This piece roofs the busbar compartment of an inner panel in a 12 kV lineup. Day to day it lets warm air out and keeps out a 1 mm wire. If an arc burns below, it must open by itself and send the gas to the rear, since the operator stands in front.

Dimensions are in mm from the panel's centre (x) and front (y). The opening is 720 wide and runs from y 702.5 to 1,230. Level flanges, 40 wide, lie along its sides and rear. They have M6 threads at x ±376, y 722.5, and one M4 thread at x 0, y 1,250. The roof pieces in front and behind end at y 702.5 and start at 1,270.5; panels repeat every 800. Nobody walks on the roof, and the room is dry. Quantity: 600 a year.

The flap has to be a weak lid that is strong along one edge. Two steel screws hold the front, and a single nylon M4 holds the rear. The nylon breaks at about 8.8 mm² × 70 MPa = 615 N. Taken about the front screws, 615 × 0.53 = p × 0.72 × 0.51² / 2, so it lets go at about 3.5 kPa, which a test must confirm. The sheet should then fold up from the rear, and the gas leave that way.

Left flat, the front edge would be too weak for that. Its screws are 752 mm apart, and at 3.5 kPa the flat sheet between them, if its ends could slide, would bow up by 5 × 0.0035 × 752⁴ / (384 × 210,000 × 2³ / 12), about 100 mm. The M6 screws in their 7 mm holes let the ends draw in by only 1 mm in all, but that would still let the edge rise by √(3 × 752 × 1 / 8), about 17 mm, and let hot gas out towards the operator before the nylon breaks. So the front edge is folded up into a lip 40 mm high. Together with 40 mm of the sheet behind it, the lip has a second moment of area of about 24,800 mm⁴. With the nylon gone it carries 3.5 kPa × 0.72 × 0.53, about 1,340 N, and bends by 5 × 1,340 × 752³ / (384 × 210,000 × 24,800), about 1.4 mm. The sheet folds up behind it: that takes about 250 MPa × 799 × 2² / 4, or 200 N m, and the gas turns it with 3.5 kPa × 0.72 × 0.51² / 2, or 330 N m.

It is 2 mm galvanised steel, punched, and folded along the front only: a rim along the sides would stiffen it against bending up. At 799 × 567 mm it leaves 1 mm to the next panel's flap, over the flanges. At the front, where no flange lies below, it leaves 0.5 mm before the lip and 0.9 mm round its bend. Play in the screw holes could widen that to over 1 mm, so the flap is pushed forward as its screws are tightened.

Twenty louvres, 100 mm long, let warm air out. Their mouths are 0.9 mm high, too low for a 1 mm wire, and face the rear.

The model, in CadQuery:

```python
"""Busbar flap."""

import cadquery as cq

FRAME_T = 2.5
COVER_T = 2
LOUVRE = (100, 14, 2.9)  # its mouth is 0.9 high, so that no 1 mm wire enters
WIDTH = 800
WALL_Y = 700  # contact wall
WALL_BACK = WALL_Y + FRAME_T
BUS_WALL_Y = 1270
SHEAR_D = 4  # the nylon screw
EYE_X = 376
FLAP_HINGE, FLAP_GAP, SHEAR_Y = 20, 0.5, 1250
FRONT_LIP = 40  # high; it keeps the front edge from bowing up between its two screws


def louvre():
    length, width, height = LOUVRE
    wedge = (
        cq.Workplane("YZ")
        .polyline([(-width / 2, 0), (width / 2, 0), (width / 2, height)])
        .close()
        .extrude(length / 2, both=True)
    )
    ends = (
        cq.Workplane("XZ")
        .polyline([(-length / 2, 0), (length / 2, 0), (0, length / 2)])
        .close()
        .extrude(width / 2, both=True)
    )
    return wedge.intersect(ends)


rows = 5

front, rear = WALL_BACK, BUS_WALL_Y
vents = [(x, (front + rear) // 2 + 45 * (k - (rows - 1) / 2)) for x in (-225, -75, 75, 225) for k in range(rows)]

flap = (
    cq.Workplane("XY", origin=(0, front + FLAP_GAP, 0))
    .box(WIDTH - 2 * FLAP_GAP, rear - front - FLAP_GAP, COVER_T, centered=(True, False, False))
    .faces(">Z")
    .workplane(origin=(0, 0, 0))
    .pushPoints([(0, SHEAR_Y)])
    .hole(SHEAR_D + 0.5)
    .faces(">Z")
    .workplane(origin=(0, 0, 0))
    .pushPoints([(side * EYE_X, front + FLAP_HINGE) for side in (-1, 1)])
    .hole(7)
)

# the front edge is folded up, with an inside radius of one thickness
edge = front + FLAP_GAP
lip = cq.Workplane("XY", origin=(0, edge, 0)).box(WIDTH - 2 * FLAP_GAP, COVER_T, FRONT_LIP, centered=(True, False, False))
flap = (
    flap.union(lip)
    .edges(cq.selectors.NearestToPointSelector((0, edge, 0)))
    .fillet(2 * COVER_T)
    .edges(cq.selectors.NearestToPointSelector((0, edge + COVER_T, COVER_T)))
    .fillet(COVER_T)
)

# the hollow behind each louvre is the same shape, one thickness lower
hood = louvre().val()
hoods = cq.Workplane("XY").pushPoints(vents).eachpoint(lambda loc: hood.moved(loc))

result = flap.union(hoods.translate((0, 0, COVER_T))).cut(hoods)
```
